- Joins a bought rubber tyre to a bought plastic gearmotor on a small indoor rover.
- Datum: the gearbox's outer face, measured outward along the shaft.
- Shaft: 5.4 mm across, 3.7 mm over two flats, ending at 9 mm, with a 1.7 mm pilot hole 7.5 mm deep in its end. A 7 mm collar round it stands out 0.8 mm.
- Tyre: 65 mm outside, 21 mm wide, from 10 to 31 mm. Its bore is 51.2 mm, with a 1 mm lip of 48.2 mm bore at each edge.
- Worst loads: 18 N radially at 20.5 mm; 65 N mm of torque.
- The wheel must come off with a screwdriver from outside.
- Quantity: two a year.

The tyre sets the rim: 52 mm across, so that the rubber stretches by 0.8 mm and grips, and 19 mm wide, to sit between the two lips. The rim wall is 2 mm. Five spokes, 6 mm wide and 4 mm thick, join it to the centre at the outer face.

A 10 mm hub reaches in to 1.5 mm from the gearbox, clear of the collar. Its socket follows the shaft's two flats with 0.1 mm of play a side over 7.5 mm. At 65 N mm the edge pressure on the flats is about 3.4 MPa, easy for solid PETG.

A 2.2 mm tapping screw, sunk in a 5.4 mm bore, clamps a 3 mm web against the shaft's end. The hub prints on its outer face, so the socket stands upright and comes out true. The web then has to bridge the screw's bore; a shallow slot with a square beyond it gives the printer short straight spans to do that.

The part in CadQuery (millimetres):

```python
"""Wheel hub. Five-spoked wheel; z = 0 is the gearbox's face. The socket fits the two flats of a TT gearmotor's shaft."""

import cadquery as cq

SMALL_HOLE = 2.6
TYRE_W = 21
TRACK = 164
RIM_D, RIM_WALL, SPOKES, SPOKE_W, DISC_T, HUB_D = 52, 2, 5, 6, 4, 10
MOTOR_X = 61.5
SHAFT_D, SHAFT_FLATS, SHAFT_L, SHAFT_PLAY = 5.4, 3.7, 9, 0.1  # output of a TT gearmotor
HUB_SEAT, HUB_FACE = SHAFT_L + 3, TRACK / 2 + TYRE_W / 2 - 1 - MOTOR_X  # from the gearbox to the screw's seat, and to the wheel's outer face


def level(z):
    return cq.Workplane("XY", origin=(0, 0, z))


def rounds(d, zs):
    """An upright boss, or hole, between two heights."""
    return level(zs[0]).circle(d / 2).extrude(zs[1] - zs[0])


def flatted(d, flats, zs):
    return rounds(d, zs).intersect(level(zs[0]).rect(d + 1, flats).extrude(zs[1] - zs[0]))


inner = HUB_FACE - TYRE_W + 2
rim = level(inner).circle(RIM_D / 2).circle(RIM_D / 2 - RIM_WALL).extrude(HUB_FACE - inner)
disc = (
    level(HUB_FACE - DISC_T)
    .circle(HUB_D / 2 + 3)
    .extrude(DISC_T)
    .polarArray((RIM_D - RIM_WALL) / 4, 0, 360, SPOKES)
    .box((RIM_D - RIM_WALL) / 2, SPOKE_W, DISC_T, centered=(True, True, False))
)

hub = (
    rim.union(disc)
    .union(rounds(HUB_D, (1.5, HUB_FACE)))
    .faces("<Z")
    .edges()
    .chamfer(0.5)
    .cut(flatted(SHAFT_D + 2 * SHAFT_PLAY, SHAFT_FLATS + 2 * SHAFT_PLAY, (0, SHAFT_L)))
    .faces("<Z")
    .edges(cq.selectors.BoxSelector((-4, -4, 1), (4, 4, 2), boundingbox=True))  # the socket's mouth
    .chamfer(0.4)
    .cut(rounds(SMALL_HOLE, (SHAFT_L, HUB_FACE)))
    .cut(rounds(5.4, (HUB_SEAT, HUB_FACE)))
    # a slot and a square under the screw's seat let the printer bridge it
    .cut(flatted(5.4, SMALL_HOLE, (HUB_SEAT - 0.4, HUB_SEAT)))
    .cut(level(HUB_SEAT - 0.8).rect(SMALL_HOLE, SMALL_HOLE).extrude(0.8))
)

result = hub
```
